A plug for the rear end of a 12 mm seat in a small air cylinder. Each cylinder has two, so 8,000 are needed a year. Distances run rearward from the seat's shoulder, whose inner diameter is 11 mm.

- A snap ring closes the seat, its inner face at 4.7 mm. The plug must keep at least 0.25 mm of play to it, for the tolerances.
- It seals with an O-ring of 10 × 1 mm, on a groove floor of 10.4 mm, 1.3 mm wide.
- Air at up to 1.05 MPa pushes it against the ring.
- The piston rod's tip stops 1.7 mm short of the shoulder, so nothing may project forward.
- The air is filtered and dry, the room indoors.

At proof pressure the air pushes with π/4 × 12² × 1.05 = 119 N, so strength does not decide the material. Free-cutting steel turns quickly with short chips, and nickel plating keeps it from rusting.

The plug is 4.4 mm long, which leaves 0.3 mm of play to the snap ring. Its diameter of 11.92 mm slides easily into the seat. The O-ring's groove starts 0.8 mm from the inner end.

The rear is hollowed to a cup, 8.5 mm across and 3.4 mm deep. This takes the mass from about 3.6 to 2 g. The floor that remains is 1 mm thick. As a freely supported disc it sees about 1.24 × 1.05 × 4.25²/1² = 24 MPa. The wall beneath the O-ring is 0.95 mm. The inner face is flat, so the rod's tip stays clear.

The model, in build123d:

```python
"""Head cover."""

from build123d import *

BREAK = 0.2
CHAMFER = 0.3
SEAT_D = 12  # H7, for bushings and covers
RING_LAND = 1.2
END_PLAY = 0.3  # a cover pushed home clears its snap ring by this; the stack's tolerances add up to about 0.25
REAR_SEAT_DEPTH = 6.5
RING_T = 0.6
GLAND_D, GLAND_W = 10.4, 1.3  # squeezes the cord by a fifth
COVER_D = 11.92
COVER_LAND = 0.8
HEAD_COVER_L = REAR_SEAT_DEPTH - RING_LAND - RING_T - END_PLAY
CUP_D, CUP_FLOOR = 8.5, 1
UP = (Align.CENTER, Align.CENTER, Align.MIN)
DOWN = (Align.CENTER, Align.CENTER, Align.MAX)


def ring_section(bore, d, z, length, edge=0):
    """Sketch of a plain ring or groove, with chamfered edges if asked."""
    with BuildSketch(Plane.XZ) as sketch:
        with Locations((bore / 2, z)):
            Rectangle((d - bore) / 2, length, align=Align.MIN)
        if edge:
            chamfer(sketch.vertices(), edge)
    return sketch.sketch


def mouths(points, outward):
    """Places of holes on a face."""
    return Locations(*[Plane(point, z_dir=outward) for point in points])


def chamfered_hole(d, depth, edge=CHAMFER):
    """Cuts a flat-bottomed hole with a lead-in at the current places."""
    Hole(d / 2, depth)
    Cone(d / 2, d / 2 + edge, edge, align=DOWN, mode=Mode.SUBTRACT)


with BuildPart() as cover:
    Cylinder(COVER_D / 2, HEAD_COVER_L, align=UP)
    chamfer(cover.edges().filter_by(GeomType.CIRCLE), BREAK)
    with mouths([(0, 0, HEAD_COVER_L)], (0, 0, 1)):
        chamfered_hole(CUP_D, HEAD_COVER_L - CUP_FLOOR)
    revolve(ring_section(GLAND_D, SEAT_D, COVER_LAND, GLAND_W), Axis.Z, mode=Mode.SUBTRACT)

result = cover.part
```
